This is the moving half of a folding drone arm's hinge, and it holds the arm's carbon tube. The datum is where the tube's axis meets the hinge face, with x outward and z up.

An 8 mm upright pin stands at y = 26 mm, in a fork on the fixed half with a gap of 20.1 mm. The fixed half offers a stop face at x = 0 from y = -36 to -16. The tube is 30 mm across; its metal end collar starts at x = 4 and has an M4 thread at x = 9. A cable grommet with a 24 mm flange sits on the collar's inner end. A lock plate always lies underneath, its top at z = -17.5, and fastens with M4 screws at x = 7.5, y = -22 and -31, and with two 3 mm dowels at x = 3.5 and 11.5, y = -26.5. The next fitting starts at x = 54.

The rotor lifts 105 N at x = 488. Two of each four are fitted upside down; 400 a year.

The lift puts 105 x 0.488 = 51 N m on the pin. I mill the part from 6061: the bores must line up, and 400 a year don't repay a forging die.

The lug fills the fork at 20 mm high. If pin pressure grows evenly toward its ends, each half carries 51 / 0.0133 = 3.8 kN, or 48 MPa on average over 8 x 10 mm and twice that at the ends.

A split barrel of 35 mm with a 30.1 mm bore clamps the tube with two M4 screws. Its slit lies at mid-height, where lift causes no bending stress. A countersunk screw into the collar stops twist. The floor behind the collar is 3.6 mm thick, and its 25 mm mouth clears the grommet.

The face is cut back 0.4 mm except at the ear, so the halves meet only there, far from the pin, and the open position is repeatable. The ear is tapped from both sides, so one part serves both hands. The dowel holes wait for assembly: I drill them right through plate and ear together, and ream them to 2.98 mm so that the dowels press in, once the plate is screwed down with the hinge shut and the lock home. Drilled earlier, they would undo that setting.

The model, in build123d:

```python
"""Arm socket. The folding half of the hinge, which clamps the tube."""

from math import hypot
from build123d import *

PITCH = {3: 0.5, 4: 0.7, 5: 0.8, 10: 1, 12: 0.75}                            # M10 and M12 are fine threads
CLEAR = {3: 3.4, 4: 4.5, 5: 5.5}
SINK_M4 = 9.0
LEAD_IN = 0.5
PLATE_GAP = 40
CLAMP_BORE = 30.1
CLAMP_D = 35
CLAMP_TIP, CLAMP_LUG, CLAMP_SCREW, CLAMP_FILLET, SLIT, SPOT_D = 26, 14, 21, 6, 1.5, 8
CLAMP_SEAT = CLAMP_LUG / 2 - 0.5
SLIT_SAW, SLIT_SAW_OFF = 50, 36               # the saw's diameter, and its arbor from the tube's axis
HINGE_Y = 26
HINGE_D = 8
LUG_R = 8
LUG_PLAY = 0.3
LUG_H = 20
FORK_R = 3.5
KNUCKLE_H, KNUCKLE_SLOPE, EAR_Y, EAR_BLEND = PLATE_GAP, -7, (-36, -16), 6
SOCKET_EAR = CLAMP_D
FACE_GAP = 0.4
QUADRANT_SCREWS = [(7.5, -22), (7.5, -31)]
QUADRANT_THREAD = 9
QUADRANT_PINS = [(3.5, -26.5), (11.5, -26.5)]
QUADRANT_PIN_D = 3
QUADRANT_PIN_PRESS = 0.02
QUADRANT_PIN_HOLE = QUADRANT_PIN_D - QUADRANT_PIN_PRESS
SOCKET_FLANGE, SOCKET_L, SOCKET_FLOOR, SOCKET_SCREWS, SOCKET_SAW_X = 15, 54, 4, (35, 48), 41
SLEEVE_HOLE = 5
MOUTH_D = 25
UP = (Align.CENTER, Align.CENTER, Align.MIN)
DOWN = (Align.CENTER, Align.CENTER, Align.MAX)


def tapped_hole(d, depth):
    """A blind thread, and the tap drill's hole three pitches deeper."""
    Hole(d / 2, depth)
    Hole((d - PITCH[d]) / 2, depth + 3 * PITCH[d])


def knuckle_outline(ear):
    """Half of the arm hinge seen along the arm: the lugs on the left, the lock's ear on the right. It is the same upside down, and so serves both hands."""
    upper = [(HINGE_Y + LUG_R, KNUCKLE_H / 2), (KNUCKLE_SLOPE, KNUCKLE_H / 2), (EAR_Y[1], ear / 2), (EAR_Y[0], ear / 2)]
    with BuildSketch(Plane.YZ) as sketch:
        Polygon(*upper, *[(y, -z) for y, z in upper[::-1]], align=None)
        fillet([v for v in sketch.vertices() if v.X == EAR_Y[1]], EAR_BLEND)
        fillet(sketch.vertices().group_by(Axis.X)[0], 2)
    return sketch.sketch


def clamp_outline(turn=0, flange=None):
    """A split clamp seen along the tube: the barrel, its lug and, if given, a flange (width, from, to)."""
    with BuildSketch(Plane.YZ) as sketch:
        Circle(CLAMP_D / 2)
        Rectangle(CLAMP_TIP, CLAMP_LUG, rotation=turn, align=(Align.MIN, Align.CENTER))
        if flange:
            with Locations((0, (flange[1] + flange[2]) / 2)):
                Rectangle(flange[0], abs(flange[2] - flange[1]))
        rim = [v for v in sketch.vertices() if abs(hypot(v.X, v.Y) - CLAMP_D / 2) < 0.01 and min(abs(v.X), abs(v.Y)) > 1]
        fillet(rim, CLAMP_FILLET)
        fillet([v for v in sketch.vertices() if abs(hypot(v.X, v.Y) - hypot(CLAMP_TIP, CLAMP_LUG / 2)) < 0.01], 1)
    return sketch.sketch


def clamp_screw_hole(seat=CLAMP_SEAT):
    """From the slit's middle: spot face and clearance above, thread below."""
    Cylinder(CLEAR[4] / 2, seat, align=UP, mode=Mode.SUBTRACT)
    Cylinder(2, CLAMP_LUG, align=DOWN, mode=Mode.SUBTRACT)
    with Locations((0, 0, seat)):
        Cylinder(SPOT_D / 2, 6, align=UP, mode=Mode.SUBTRACT)


def bore_section(d, start, end, lead_start=LEAD_IN):
    """A bore along x with a lead-in at its outer end, and at its inner end if that is open."""
    with BuildSketch() as sketch:
        first = [(start, d / 2 + lead_start), (start + lead_start, d / 2)] if lead_start else [(start, d / 2)]
        Polygon((start, 0), *first, (end - LEAD_IN, d / 2), (end, d / 2 + LEAD_IN), (end, 0), align=None)
    return sketch.sketch


with BuildPart() as part:
    extrude(knuckle_outline(SOCKET_EAR), SOCKET_FLANGE, dir=(1, 0, 0))
    with Locations((0, EAR_Y[1])):
        Box(FACE_GAP, HINGE_Y - LUG_R - EAR_Y[1], KNUCKLE_H, align=(Align.MIN, Align.MIN, Align.CENTER), mode=Mode.SUBTRACT)
    with BuildSketch(Plane.XY.offset(LUG_H / 2), Plane.XY.offset(-KNUCKLE_H / 2)):
        with Locations((LUG_R + LUG_PLAY, HINGE_Y - LUG_R - LUG_PLAY)):
            RectangleRounded(3 * LUG_R, 3 * LUG_R, FORK_R, align=(Align.MAX, Align.MIN))
    extrude(amount=(KNUCKLE_H - LUG_H) / 2, mode=Mode.SUBTRACT)
    with Locations((0, HINGE_Y)):
        Cylinder(LUG_R, LUG_H)
        Hole(HINGE_D / 2, LUG_H)
    extrude(Pos(SOCKET_FLANGE) * clamp_outline(), SOCKET_L - SOCKET_FLANGE, dir=(1, 0, 0))
    revolve(bore_section(CLAMP_BORE, SOCKET_FLOOR, SOCKET_L, 0), Axis.X, mode=Mode.SUBTRACT)
    with Locations(Plane.YZ):
        Hole(MOUTH_D / 2)
    with Locations(*QUADRANT_SCREWS), Locations(Rot(0, 0, 0), Rot(180, 0, 0)), Locations((0, 0, SOCKET_EAR / 2)):
        tapped_hole(4, QUADRANT_THREAD)
    with Locations(*QUADRANT_PINS):
        Hole(QUADRANT_PIN_HOLE / 2)
    with BuildSketch():
        with Locations((SOCKET_SAW_X + SLIT_SAW / 2, SLIT_SAW_OFF)):
            SlotCenterToCenter(SLIT_SAW, SLIT_SAW)
    extrude(amount=SLIT / 2, both=True, mode=Mode.SUBTRACT)
    with Locations(*[(x, CLAMP_SCREW) for x in SOCKET_SCREWS]):
        clamp_screw_hole()
    with Locations((SOCKET_FLOOR + SLEEVE_HOLE, 0, KNUCKLE_H / 2)):
        CounterSinkHole(CLEAR[4] / 2, SINK_M4 / 2, 10, 90)

result = part.part
```
